- Job: one side of a toy crawler's front leg. It is clamped flat on a gear motor's side and carries the front axle and the body hinge.
- Datum: the axle's centre; u runs up the leg, v across it.
- 2 mm shafts turn at (0, 0) and, for the hinge, at (96, 8).
- Motor shaft, 5.4 mm, at (64, 8). A pulley socket of 7.7 mm turns on it and ends 2.6 mm from the motor's side.
- Two M3 screws at (43.5, 8 ± 8.75).
- A 2 x 4 mm horn at (31.5, 8) stands 1.3 mm proud. It holds a strap that runs down the motor.
- Two solder tags at (15.7, 8 ± 4.6) stand 1.1 mm proud.
- A feeler's wire passes at (92, 16).
- An axle collar turns 2.1 mm from the motor's side, which limits the thickness.
- Indoor use by children; 50,000 a year.

Everything this plate needs is an outline and holes, so I laser-cut it from 2 mm plywood, which leaves 0.1 mm to the axle's collar. The strip is 22 mm wide and 103 mm long.

The motor screws sit so far apart that a straight edge would leave only 0.65 mm of wood beside their 3.2 mm holes. Round ears of 3.8 mm radius bring that to 2.2 mm.

The hole at the motor shaft is 9.5 mm, wider than the pulley's socket, so the two can't rub if the shaft floats endways. A 5 x 6 mm window clears the horn. A 10 x 11 mm window takes both solder tags, which stay 0.9 mm below the outer face. I keep it short, so that solid wood lies over the strap between the two windows.

Shafts run in 2.25 mm holes. The two remaining corners have the same hole.

The model, in OpenSCAD:

```openscad
// Far front plate.

$fn = 96;

PLY = 2;
RUN_D = 2.25;  // a shaft running in plywood
NIB_W = 0.8;  // the stubs of the bridges that hold a piece in the kit's sheet
NIB_H = 0.25;
HINGE_TO_MOTOR = 32;
MOUNT_AT = 20.5;
MOUNT_PITCH = 17.5;
HORN_AT = 32.5;
EDGE = 3;  // from a corner hole to the edges
FRONT_W = 22;
FRONT_MID = FRONT_W / 2 - EDGE;
FRONT_HINGE_U = 96;
FRONT_TIP = 4;  // beyond the hinge
FRONT_TIP_R = FRONT_TIP / 2 + FRONT_W * FRONT_W / (8 * FRONT_TIP);
TOP_HOLES_U = 92;
FRONT_NIBS_U = [15, 70];
MOTOR_U = FRONT_HINGE_U - HINGE_TO_MOTOR;
SCREW_HOLE_D = 3.2;
SCREW_EAR_R = 3.8;
HUB_HOLE_D = 9.5;
HORN_WINDOW = [5, 6];
TAG_WINDOW = [10, 11];  // short, so that the plate lies on the motor's strap beyond it
TAG_WINDOW_U = 14.5;

// The strip with its bowed tip and rounded corners.
module strip() {
    tip_u = FRONT_HINGE_U + FRONT_TIP - FRONT_TIP_R;  // centre of the tip's arc
    offset(r = EDGE) offset(delta = -EDGE) {
        translate([-EDGE, -EDGE]) square([tip_u + EDGE, FRONT_W]);
        intersection() {
            translate([tip_u, FRONT_MID]) circle(r = FRONT_TIP_R, $fn = 192);
            translate([0, -EDGE]) square([FRONT_HINGE_U + 2 * FRONT_TIP, FRONT_W]);
        }
    }
}

module at_motor_screws() {
    for (side = [-1, 1])
        translate([MOTOR_U - MOUNT_AT, FRONT_MID + side * MOUNT_PITCH / 2]) children();
}

// The plate without its window for the solder tags: strip, ears round the motor screws,
// holes, and a window for the horn that holds the motor's strap.
module front_outline() {
    top = FRONT_W - EDGE;
    difference() {
        union() {
            strip();
            for (u = FRONT_NIBS_U)
                translate([u, top]) square([NIB_W, 2 * NIB_H], center = true);
            translate([-EDGE, FRONT_MID]) square([2 * NIB_H, NIB_W], center = true);
            at_motor_screws() circle(r = SCREW_EAR_R);
        }
        at_motor_screws() circle(d = SCREW_HOLE_D);
        translate([FRONT_HINGE_U, FRONT_MID]) circle(d = RUN_D);
        for (u = [0, TOP_HOLES_U], v = [0, 2 * FRONT_MID])
            translate([u, v]) circle(d = RUN_D);
        translate([MOTOR_U, FRONT_MID]) circle(d = HUB_HOLE_D);
        translate([MOTOR_U - HORN_AT, FRONT_MID]) square(HORN_WINDOW, center = true);
    }
}

linear_extrude(height = PLY)
    difference() {
        front_outline();
        translate([TAG_WINDOW_U, FRONT_MID]) square(TAG_WINDOW, center = true);
    }
```
